- Outer flank of a prosthetic middle finger; with a partner on the far side it forms the first finger bone.
- In side view, x runs along the straight finger from the knuckle and z to its back.
- Three pins of 2.96 mm: knuckle at (0, 0), crank at (6.7, −7.4), middle joint at (40, 0).
- Two M2 screws clamp the pair through sleeves at (18.5, −3.4) and (27.5, 3.4); their threads are in the partner.
- The finger swings from 3° past straight to 87° bent. The knuckle's housing begins 11 mm behind the axis.
- Inner face 5.5 mm from the finger's middle plane; outer face no more than 9 mm.
- A 30 N knock on the fingertip puts 215 N on the crank pin, and up to 40 N across and 130 N along the link at the middle joint.
- Visible, touched and sweated on; 120 a year.

One flat plate can hold all three pins, so their spacing does not depend on assembly. It is 2.5 mm thick. The sunk mouth of its hole takes 0.3 mm of that, so the crank pin bears with 215 / (3 × 2.2) = 33 MPa. The outer face lies 8 mm from the middle plane.

The body tapers from a 6 mm radius at the knuckle to 5.6 mm at the middle joint. Bending at the knuckle hole is 40 N × 40 mm on a 12 mm deep section, about 27 MPa. The crank lobe has a 3.4 mm radius: in a full fist it reaches 10.5 mm behind the knuckle and clears the housing by 0.5 mm. A 4 mm fillet joins lobe and body.

304 stainless stands sweat and takes a polish, which suits a visible flank. The outline is laser-cut; the pin holes are reamed in a jig, and the screw holes are plain 2.2 mm.

The model, in build123d:

```python
"""Side link 40. Its y is the side view's z; its outer face lies at z = 0, its inner face at z = 2.5."""

import math
from collections import namedtuple
from types import SimpleNamespace
from build123d import *

AXIS_Z = 60
HAND_ROLL = 15
FINGER_BEND = 5
LEAD_IN = 0.6  # a reamed hole is sunk this much wider at its mouth
Finger = namedtuple("Finger", "name x y splay length ridge_z")
FINGERS = [Finger("index", 97, 33.5, 2, 36, 8), Finger("middle", 102, 9, 0, 40, 9.3), Finger("ring", 101, -14.5, 0, 36, 9.3), Finger("little", 95, -36, 0, 34, 8)]
KNUCKLE_Z = 7.5
LINK_T = 2.5
LINK_R = 6
LINK_END_R = 5.6
CRANK_R = 3.4
PIN_D = 3
DOWEL = (2, 10)
CRANK, STRUT_BASE, STRUT_TIP, SPRING_PIN = (10, -48), (5.8, 38), (5.2, -55), (4.3, 170)
LINK_SCREWS = [(-21.5, -3.4), (-12.5, 3.4)]  # from the middle joint
SPRING_Y = 1.1
SPRING_ANCHOR = (-17.5, -3.3)
SCREW_Z, MOTOR_X = -8.5, -42.5  # in the finger's frame
PULL_L = 19
PITCH = {1.6: 0.35, 2: 0.4, 2.5: 0.45, 3: 0.5, 4: 0.7, 5: 0.8, 6: 1, 12: 1.75}
BASE = (Align.CENTER, Align.CENTER, Align.MIN)
X, Y, Z = Vector(1, 0, 0), Vector(0, 1, 0), Vector(0, 0, 1)


def polar(radius, angle, about=(0, 0)):
    return about[0] + radius * math.cos(math.radians(angle)), about[1] + radius * math.sin(math.radians(angle))


def heading(a, b):
    return math.degrees(math.atan2(b[1] - a[1], b[0] - a[0]))


Drilled = namedtuple("Drilled", "at way d depth tap thread pitch ream sink", defaults=(0, 0, 0, False, 0))


def tapped(at, along, size, thread, through=False, pitch=0):
    pitch = pitch or PITCH[size]
    return Drilled(at, along, round(size - pitch, 2), thread + (0 if through else 3 * pitch), size, thread, pitch)


def reamed(at, along, d, depth):
    return Drilled(at, along, d, depth, ream=True, sink=round(d + LEAD_IN, 1))


def drill(*holes):
    """Cuts the holes from the part that is being built."""
    for hole in holes:
        with Locations(Plane(hole.at, z_dir=hole.way)):
            Cylinder(hole.d / 2, hole.depth, align=BASE, mode=Mode.SUBTRACT)
            if hole.tap:
                Cylinder(hole.tap / 2, hole.thread, align=BASE, mode=Mode.SUBTRACT)
            if hole.sink:
                Cone(hole.sink / 2, hole.d / 4, hole.sink / 2 - hole.d / 4, align=BASE, mode=Mode.SUBTRACT)


def hull(a, radius_a, b, radius_b):
    """Adds two circles and their tangents to the sketch that is being drawn."""
    lean = math.degrees(math.acos((radius_a - radius_b) / math.dist(a, b)))
    left, right = heading(a, b) + lean, heading(a, b) - lean
    Polygon(polar(radius_a, right, a), polar(radius_b, right, b), polar(radius_b, left, b), polar(radius_a, left, a), align=None)
    for centre, radius in ((a, radius_a), (b, radius_b)):
        with Locations(centre):
            Circle(radius)


def near(shapes, *points):
    return [shapes.sort_by_distance(point)[0] for point in points]


ARM = Pos(0, 0, AXIS_Z)
HAND = ARM * Rot(HAND_ROLL, 0, 0)
IN_FINGER = Location(Plane((MOTOR_X, 0, SCREW_Z), x_dir=Y, z_dir=X))


def knuckle(finger):
    return Pos(finger.x, finger.y, KNUCKLE_Z) * Rot(0, 0, finger.splay)


def strut_length(length):
    return math.dist(polar(*STRUT_BASE), polar(*STRUT_TIP, (length, 0)))


def linkage(finger, bend=FINGER_BEND):
    """The frames of a finger's links, bent that far at the knuckle."""
    base, fixed, joint = HAND * knuckle(finger), polar(*STRUT_BASE), polar(finger.length, -bend)
    gap, arm = math.dist(fixed, joint), STRUT_TIP[0]
    angle = heading(joint, fixed) + math.degrees(math.acos((arm ** 2 + gap ** 2 - strut_length(finger.length) ** 2) / (2 * arm * gap)))
    crank = polar(CRANK[0], CRANK[1] - bend)
    nut = crank[0] - math.sqrt(PULL_L ** 2 - (crank[1] - SCREW_Z) ** 2), SCREW_Z
    anchor = polar(math.dist((-finger.length, 0), SPRING_ANCHOR), heading((-finger.length, 0), SPRING_ANCHOR) - bend)
    hook = polar(SPRING_PIN[0], SPRING_PIN[1] + angle - STRUT_TIP[1], joint)
    at = lambda point, toward: base * Pos(point[0], 0, point[1]) * Rot(0, -toward, 0)
    return SimpleNamespace(name=finger.name, length=finger.length, base=base, drive=base * IN_FINGER, link=at((0, 0), -bend), tip=at(joint, angle - STRUT_TIP[1]),
                           strut=at(fixed, heading(fixed, polar(arm, angle, joint))), nut=at(nut, 0), pull=at(nut, heading(nut, crank)),
                           spring=at(anchor, heading(anchor, hook)) * Pos(-DOWEL[0] / 2, SPRING_Y, 0), spring_l=math.dist(anchor, hook) + DOWEL[0],
                           pull_ends=(nut, crank), curl=(STRUT_TIP[1] - angle - bend + 180) % 360 - 180)


LINKS = [linkage(finger) for finger in FINGERS]
INDEX, MIDDLE, RING, LITTLE = LINKS


def link_screws(length):
    return [(length + x, z) for x, z in LINK_SCREWS]


def side_link_holes(length, threaded):
    return ([reamed((x, y, 0), Z, PIN_D, LINK_T) for x, y in ((0, 0), polar(*CRANK), (length, 0))]
            + [tapped((x, y, 0), Z, 2, LINK_T, through=True) if threaded else Drilled((x, y, 0), Z, 2.2, LINK_T) for x, y in link_screws(length)])


def make_side_link(length, threaded):
    with BuildPart() as link:
        with BuildSketch() as flat:
            hull((0, 0), LINK_R, (length, 0), LINK_END_R)
            hull((0, 0), LINK_R, polar(*CRANK), CRANK_R)
            fillet(near(flat.vertices(), (CRANK[0], -LINK_R)), 4)
        extrude(amount=LINK_T)
        drill(*side_link_holes(length, threaded))
    return link.part


result = [make_side_link(f.length, threaded) for f in (INDEX, MIDDLE, LITTLE) for threaded in (False, True) if (f.length, threaded) == (MIDDLE.length, False)][0]
```
